Each end wall of a steel hood, 1.5 mm thick, has to take the lower end of a gas strut that holds up the lid. Your part gives the strut's pin its footing.

The pin is a shoulder screw with an M6 thread, 11 mm long. Its axis is square to the wall and 20 mm above the hood's base. The strut's upper end fixes its plane, so the pin's shoulder must seat 20 mm in from the wall's inner face. The strut pushes with 180 N, mostly downward, its middle another 5 mm further in. At its foot the wall folds 40 mm inward; the fold and its inner radius take up the lowest 3 mm. The lid is opened many times a day. 240 a year, two per hood.

The wall alone would hold one and a half turns of M6, and the strut's push acts 25 mm away from it: 180 N x 25 mm = 4.5 N m. The pad has to give the pin a deep thread and spread that moment over thin sheet.

It is a block of S235, 20 mm thick to put the shoulder in its plane, 40 mm long and 30 mm high. It is welded to the wall along its top and both ends. The lower edge stays unwelded, since the folded foot leaves a slot of only 3.5 mm beneath the pad, too low for a torch. The strut presses that edge against the wall and pulls at the top seam with about 4.5 N m / 30 mm = 150 N, which is little for 40 mm of weld. Its lower edge is 5 mm above the hood's base, which clears the fold by 2 mm and puts the load close to the wall's stiffest line.

The M6 thread goes right through the middle, so all 11 mm of the pin's thread engage. The block is sawn from flat bar, drilled and tapped in a jig, and painted with the hood.

The model, in CadQuery:

```python
"""Strut pad. The origin lies on the pin's axis, 20 mm above the hood's base, at the wall's inner face; z points into the hood, and y is upright."""

import cadquery as cq

STRUT_PAD = (40, 30, 20)

length, w, t = STRUT_PAD
result = (
    cq.Workplane("XY")
    .rect(length, w)
    .circle(6 / 2)
    .extrude(t)
)
```
